Inside a robot joint this part closes the motor toward the gear and carries the front of the motor shaft; 9,000 are needed a year. From its face on the gear ring, a 40 x 47 x 4 mm grease seal starts at 0, a 40 x 52 x 7 mm ball bearing lies from 4.5 to 11.5 mm, and the motor case, bored 85.08 mm, seats at 3 mm; windings begin at 7.5 mm between 66 and 80.6 mm across, the shaft's collar, 53.9 mm across, at 12 mm, and the rotor at 13 mm. A housing bore of 110.006 mm H6 centres it, twelve M5 screws from 0° and a 4 mm dowel at 105° pass through on a 100 mm circle, and two M3 screws on that circle, at 195° and 345°, hold the motor case to it. The bearing has 178 N of preload, and the axis of its seat must lie in a zone 0.025 mm wide about that of the plate's rim.

It is a disc with a hub and a rib, the same from every side and free of undercuts apart from its holes, so at 9,000 a year I die cast it in A380 and turn only the fits. The rim, the bearing seat and the rib that centres the motor case are turned in one chucking, which is how the 0.025 mm is held. The rim is 110 mm h6, so its play in the housing, 0.006 to 0.05 mm, comes on top; the M5 screws are therefore tightened crosswise while the motor creeps, so that the gear centres itself. The flange under the screws is 3 mm thick, as the stack allows, and the web inside it thickens to 4.5 mm, still 3 mm short of the windings. The rib rises 3.5 mm into the case's bore. The hub leaves 3 mm of wall round the bearing and stops level with it, 0.5 mm from the shaft's collar and 1.5 mm from the rotor. The seal's bore opens to the gear side, and the step above it supports the bearing. Twelve 5.5 mm clearance holes, a dowel hole and two M3 threads complete it.

The model, in build123d:

```python
"""Large front plate. Its face on the gear ring lies at z = -5, and the motor is toward +z."""

import math
from build123d import *

SHOULDER_OFFSET = 140.5
WRIST_OFFSET = 102.5
FINE = 0.003
BOND = 0.04  # glue line between machined faces
SHAFT_SEAT = 0.005
ROTOR_SHIM = 0.2
BRAKE_SHIM = 0.4
LINING, LINING_FRICTION = 0.5, 0.4  # on both faces of a brake star, each with its film of glue
CODE_RING, CODE_GAP = 1, 0.5  # an encoder ring's thickness, and the air between it and its sensor
SEAM_GAP = 0.5  # between a housing and the neck that turns against it
CORD_GROOVE = (0.9, 1.9, 1.2)
SEAL_NOSE = (2, 4)  # the O-ring rides on a nose, so much inside the flange's pilot and so long, and passes the neck's screw holes untouched
BOARD = 1.6
BEND = 3.4  # a lead's bend radius in diameters
CLEAR = {2: 2.4, 2.5: 2.9, 3: 3.4, 4: 4.5, 5: 5.5, 6: 6.6, 8: 9}


class Sizes:
    """A list of named sizes."""

    def __init__(self, **sizes):
        vars(self).update(sizes)


def polar(r, angle, z=0):
    return (r * math.cos(math.radians(angle)), r * math.sin(math.radians(angle)), z)


def bolt_circle(r, count, start=0, z=0):
    return [polar(r, start + 360 * k / count, z) for k in range(count)]


LARGE_POWER = Sizes(sold="2-pole power connector, 7.2 mm pitch, 45 A", poles=2, pitch=7.2, pin=2.8, wide=15.7, high=8.2, deep=10, grip=5, grams=3)
LARGE_MOTOR = Sizes(sold="3-pole motor connector, 3.5 mm pitch, 30 A", poles=3, pitch=3.5, pin=1.8, wide=12, high=6, deep=9, grip=4, grams=1.5)
SMALL_POWER = Sizes(sold="2-pole power connector, 3 mm pitch, 12 A", poles=2, pitch=3, pin=1.3, wide=7, high=4.6, deep=6, grip=3, grams=0.5)
SMALL_MOTOR = Sizes(sold="3-pole motor connector, 3 mm pitch, 12 A", poles=3, pitch=3, pin=1.3, wide=10, high=4.6, deep=6, grip=3, grams=0.7)
CAN_PLUG = Sizes(sold="3-pole locking signal connector JST GH, 1.25 mm pitch, 1 A", poles=3, pitch=1.25, wide=7, high=4.25, deep=4.05, grip=2.5, grams=0.2)
BRAKE_PLUG, TOOL_PLUG, ENCODER_PLUG = (
    Sizes(sold=f"{n}-pole signal connector JST SH, 1 mm pitch, 1 A", poles=n, pitch=1, wide=n + 2, high=2.9, deep=4.25, grip=2, grams=0.1) for n in (2, 4, 6))
LARGE = Sizes(
    name="Large", joints=(1, 2, 3), rated=137, peak=207, speed=223, pitch=SHOULDER_OFFSET,
    r=59, step=1, mouth=-65.5, port_r=56.5, blend=4.5, band=9, band_r=57, lip=(57, 3.5),
    wave=(-62.5, -57, -38, -28, -36.5, -52, -58),  # height of the barrel's step, every 30 degrees from the port
    slant_z=44.2, slant=14, top=80, cap_r=(59.6, 58), cap_edge=5, cap_relief=1.2, bead=(60.8, 3), cap_wall=2.5,
    post_r=46.5, posts=4, post_start=45, post_m=3, cap_screw=8, cap_seat=77.7, cap_well=3.4,
    mark_at=62.9, mark_screw=(3, 5),
    neck_r=54.5, spigot_r=50, lap=1.5, seam_m=4, seam_screw=12, seam_n=16, seam_at=4, seam_torque=3,
    bore_r=55.4, room_r=52, window=4, cup_room=44,
    nut_r=52, nut_pitch=1, nut=6.5, relief=2, spanner=(48.5, 3, 2.5),
    cross=(35, 50, 13), roller=(42.1, 4.9), out_seal=(40, 45, 4), disc=(39.5, 3.2), nip=0.04, dish=(35, -63), shim_r=40,
    gear=32, teeth_r=40.6, spline_r=55, spline=14, cup=23.8, spline_pcr=50, spline_n=12, spline_start=0, spline_m=5, spline_screw=30,
    boss=(13, 26.5, 7), boss_pcr=20, boss_n=8, boss_m=8, boss_screw=20, washer=1.5,
    wave_web=7, wave_pcr=16.2, wave_n=6, wave_m=3, wave_screw=12, gear_dowel=(4, 30, 7), gear_dowel_at=105, tie_screw=8, ties_at=(195, 345),
    plate=3, case_flange=4, sleeve_r=45.5, lobe_r=3.6, in_seal=(20, 23.5, 4), front=(20, 26, 7), rear=(15, 21, 7), hub_wall=3, coaxial=0.025,
    stator_r=42.5, gap_r=31.5, rotor_bore=25.5, stack=23, winding=5.5, rim=2.2, shaft_bore=12,
    tube=(9, 10), tube_seat=10, tube_seal=(10, 13, 4), tail=(10, 13.5, 4), tail_lip=0.8, output_code=(10, 15.5), motor_code=(17.5, 23),
    hub_r=17.5, hub_flat=16.7, hub_flange=(23, 1.5), clip=(16.5, 1.5, 3.3), clip_gap=0.65, thrust=(24, 1), star=(23.5, 29.5, 2), star_arm=(9, 4.5),
    brake_spring=Sizes(bore=17.75, wide=5.75, strip=0.5, free=1.5, fitted=0.85, newtons=159), brake_shim_r=22.5,  # 147 to 160 N from 0.8 to 1.1
    preload_spring=Sizes(bore=19.4, wide=1.45, strip=0.5, turns=3, waves=4, free=2.9, fitted=2, newtons=178),
    pin_at=28, pin_r=2.5, pull=(1, 1.2), solenoid=(7.5, 15), nose_r=4.5, ears=(11.5, 1.5), ear_screw=5,
    support=3, plate_dowel=(3, 8), board_r=53, standoff=6, stud=8, reader=(43, 22, 30, 7), reader_m=2.5, bridge=(20, -26), gap_pad=(18, 26, 5.5),
    power=LARGE_POWER, motor=LARGE_MOTOR, power_d=5, can_d=2.5, motor_d=5, lead_r=37, lead_at=234, plug_way=(36.5, 9, 7), gallery=49.5, board_hole=12)
SMALL = Sizes(
    name="Small", joints=(4, 5, 6), rated=24, peak=34, speed=237, pitch=WRIST_OFFSET,
    r=38.5, step=0.7, mouth=-47.5, port_r=36.5, blend=5, band=7.5, band_r=37, lip=None,
    wave=(-44.5, -39.5, -30, -31, -38, -43.5, -44.5),
    slant_z=29.2, slant=15, top=55, cap_r=(38.7, 36.5), cap_edge=2, cap_relief=1.8, bead=(40, 3), cap_wall=2,
    post_r=30.5, posts=3, post_start=60, post_m=2.5, cap_screw=5, cap_seat=52.6, cap_well=2.8,
    mark_at=42.5, mark_screw=(2.5, 5),
    neck_r=35, spigot_r=32, lap=1, seam_m=3, seam_screw=10, seam_n=8, seam_at=3.2, seam_torque=1.3,
    bore_r=35, room_r=32.5, window=5, cup_room=27.5,
    nut_r=34, nut_pitch=0.75, nut=5.5, relief=1.5, spanner=(31, 2.5, 2.5),
    cross=(20, 32.5, 10), roller=(26, 3.8), out_seal=(24, 28, 3), disc=(24, 2.1), nip=0.015, dish=(19, -46), shim_r=24,
    gear=17, teeth_r=21.6, spline_r=34, spline=6.5, cup=21.4, spline_pcr=30.5, spline_n=12, spline_start=15, spline_m=3, spline_screw=18,
    boss=(7.5, 16.5, 3.5), boss_pcr=12, boss_n=6, boss_m=5, boss_screw=12, washer=1.2,
    wave_web=3.5, wave_pcr=10.25, wave_n=4, wave_m=2, wave_screw=6, gear_dowel=(2.5, 18, 5), gear_dowel_at=210, tie_screw=6, ties_at=(120, 330),
    plate=2.5, case_flange=3, sleeve_r=27.5, lobe_r=2.8, in_seal=(12.5, 15, 3), front=(12.5, 16, 4), rear=(8.5, 13, 5), hub_wall=1.9, coaxial=0.02,
    stator_r=25, gap_r=17.5, rotor_bore=13, stack=14, winding=4, rim=1.6, shaft_bore=6.6,
    tube=(5, 6), tube_seat=7, tube_seal=(6, 8, 3), tail=(6, 9, 4), tail_lip=0, output_code=(6, 10), motor_code=(11.5, 15.5),
    hub_r=11, hub_flat=10.3, hub_flange=(15.5, 1), clip=(10.5, 1, 2.4), clip_gap=0.55, thrust=(16.7, 0.6), star=(15.5, 20, 1.5), star_arm=(6, 3),
    brake_spring=Sizes(bore=11.2, wide=5.3, strip=0.3, free=1, fitted=0.55, newtons=46), brake_shim_r=15,  # 38 to 47 N from 0.5 to 0.8
    preload_spring=Sizes(bore=11.4, wide=1.45, strip=0.35, turns=2, waves=3, free=2.1, fitted=1.2, newtons=62),
    pin_at=19, pin_r=1.75, pull=(0.8, 0.8), solenoid=(5, 9.5), nose_r=3, ears=(8, 1.2), ear_screw=4,
    support=2, plate_dowel=(2.5, 6), board_r=33.5, standoff=5, stud=6, reader=(28, 13, 18, 4), reader_m=2, bridge=(14.5, -15), gap_pad=(11, 15, 4.5),
    power=SMALL_POWER, motor=SMALL_MOTOR, power_d=3, can_d=2, motor_d=2.5, lead_r=22, lead_at=240, plug_way=(22, 7.8, 5.2), gallery=31, board_hole=7)
READER_AT = 120
SIGNAL_D = 1.5
TUBE_COLLAR = (1.5, 0.8)
GUIDE = Sizes(r=23.3, at=235, wall=1.1, play=0.1, slit=2.2, foot=2, flange=(1.2, 1), ribs=(1.2, 8), end_play=0.3, draft=0.5)
for s in (LARGE, SMALL):  # the stack of a module, as heights on its axis
    s.shoulder = s.mouth - s.band
    s.port = s.pitch + s.shoulder
    s.neck_top = s.mouth - SEAM_GAP + s.lap  # the neck runs on under the housing's rim, so that its screws stand 1.5 diameters from its end
    s.stop_z = s.shoulder + s.seam_at - s.seam_m / 2 - 1.2  # where the flange's pilot stops in the neck
    s.seal_r, s.flange_z = s.spigot_r - SEAL_NOSE[0], s.stop_z - SEAL_NOSE[1]
    s.throat_r, s.throat_z = s.seal_r - 1, s.flange_z - 2.5  # a neck's cored throat runs straight past the O-ring's bore
    s.thread_z = s.mouth + 0.2 + s.lap
    s.groove_z = (s.flange_z + CORD_GROOVE[0], s.flange_z + sum(CORD_GROOVE[:2]))
    s.cross_z = s.mouth + s.nut
    s.disc_z = s.cross_z + s.cross[2]
    s.seat_z = s.disc_z - s.nip
    s.cup_z = s.disc_z + s.disc[1]
    s.spline_z = s.cup_z + s.cup
    s.plate_z = s.spline_z + s.spline
    s.case_z = s.plate_z + s.plate
    s.shaft_z = s.spline_z + s.wave_web
    s.front_z = s.plate_z + s.in_seal[2] + 0.5
    s.stack_z = s.front_z + s.front[2] + 1.5
    s.stack_top = s.stack_z + s.stack
    s.floor_z = s.stack_top + s.winding + 1.5
    s.rear_z = s.stack_top + 0.3 + ROTOR_SHIM
    s.hub_z = s.rear_z + s.rear[2]
    s.wall_z = s.hub_z + s.preload_spring.fitted + 1.2
    s.clip_z = s.wall_z + s.clip_gap
    s.thrust_z = s.clip_z + s.clip[1] + BRAKE_SHIM + s.brake_spring.fitted
    s.star_z = s.thrust_z + s.thrust[1] + LINING
    s.code_z = s.star_z + s.star[2] + LINING + s.hub_flange[1]
    s.tail_z = s.code_z - TUBE_COLLAR[1] - s.tail[2]
    s.shaft_end = s.tail_z - s.tail_lip - 0.5  # the tail bearing stops in the brake hub, on a step or a lip
    s.pilot_top = s.cup_z + s.boss[2] - 1
    s.tube_z = s.pilot_top - s.tube_seat
    s.way_z = s.dish[1] + 2  # where the harness leaves the output flange
    s.support_z = s.code_z + CODE_RING + CODE_GAP
    s.deck_z = s.support_z + s.support
    s.board_z = s.deck_z + s.standoff
    s.board_top = s.board_z + BOARD
    s.post = s.cap_seat - 2 - s.board_top
    s.stroke = s.star[2] + 0.5
    s.rotor_shim, s.brake_shim = (s.rear[0], s.rear[0] + 1.25, ROTOR_SHIM), (s.hub_r, s.brake_shim_r, BRAKE_SHIM)
    s.way_at = GUIDE.at if s is SMALL else s.lead_at  # where the motor's lead leaves its case
    s.lining = (s.hub_r + 0.1, s.hub_flange[0], LINING)
    s.slip = round(LINING_FRICTION * s.brake_spring.newtons * sum(s.lining[:2]) / 1000, 2)  # N m, on both linings
    # Each lead: connector, diameter, where it rises through the board, the way it heads, its run to the plug.
    s.leads = {
        "centre power": (s.power, s.power_d, (0, 0.55 * s.power_d), 90, BEND * s.power_d),
        "port power": (s.power, s.power_d, (s.gallery, s.power_d + 1), 180, BEND * s.power_d),
        "centre CAN": (CAN_PLUG, s.can_d, (-1, -s.can_d), 230, s.board_hole),
        "port CAN": (CAN_PLUG, s.can_d, (s.gallery, -s.power_d - 1), 180, s.board_hole),
        "motor": (s.motor, s.motor_d, polar(s.lead_r, s.lead_at)[:2], 0, BEND * s.motor_d),
        "encoder": (ENCODER_PLUG, SIGNAL_D, polar(s.reader[0] - 2, READER_AT)[:2], 23, 5.5),
        "brake": (BRAKE_PLUG, SIGNAL_D, (-s.pin_at, 2 * s.solenoid[0] + 0.5), 0, s.solenoid[0] + 0.5)}


def chamfered(points):
    """A line of (r, z) points; a third number breaks that corner by so much."""
    line = []
    for k, point in enumerate(points):
        corner = Vector(*point[:2])
        if len(point) == 2:
            line.append(point)
            continue
        for other in (points[k - 1], points[(k + 1) % len(points)]):
            cut = corner + (Vector(*other[:2]) - corner).normalized() * point[2]
            line.append((cut.X, cut.Y))
    return line


def half_section(outside, inside=None):
    """The section of a round piece between two lines that both rise along z."""
    inside = inside or [(0, outside[0][1]), (0, outside[-1][1])]
    with BuildSketch(Plane.XZ) as section:
        Polygon(*chamfered([*outside, *inside[::-1]]), align=None)
    return section.sketch


def spline_holes(s, z=0):
    return bolt_circle(s.spline_pcr, s.spline_n, s.spline_start, z)


def tie_holes(s, z=0):
    """The two screws that hold front plate and motor case together, one way round only."""
    return [polar(s.spline_pcr, angle, z) for angle in s.ties_at]


def gear_dowel_hole(s, z=0):
    """The dowel that lines up the screw holes of housing, circular spline, front plate and motor case."""
    return polar(s.spline_pcr, s.gear_dowel_at, z)


def front_plate_lines(s):
    """Outside: rim, the rib that centres the motor case, web and hub. Inside: the seats of seal and bearing."""
    pilot, rib, web, top = s.stator_r + BOND - FINE, s.stator_r - s.rim + 0.5, s.case_z + 1.5, s.front_z + s.front[2]
    hub, seat = s.front[1] + s.hub_wall, s.front[1] - SHAFT_SEAT
    outside = [(s.spline_r, s.plate_z, 0.5), (s.spline_r, s.case_z), (pilot, s.case_z), (pilot, web + 2, 0.4), (rib + 0.1, web + 2), (rib, web),
               (hub + 0.3, web), (hub, top)]
    return outside, [(s.in_seal[1], s.plate_z, 0.3), (s.in_seal[1], s.front_z), (seat, s.front_z), (seat, top, 0.4)]


s = LARGE

with BuildPart() as plate:
    revolve(half_section(*front_plate_lines(s)), Axis.Z)
    with Locations(*spline_holes(s, s.case_z)):
        Hole(CLEAR[s.spline_m] / 2)
    with Locations(*tie_holes(s, s.case_z)):  # tapped
        Hole(s.post_m / 2)
    with Locations(gear_dowel_hole(s, s.case_z)):
        Hole(s.gear_dowel[0] / 2 + 0.1)

result = plate.part
```
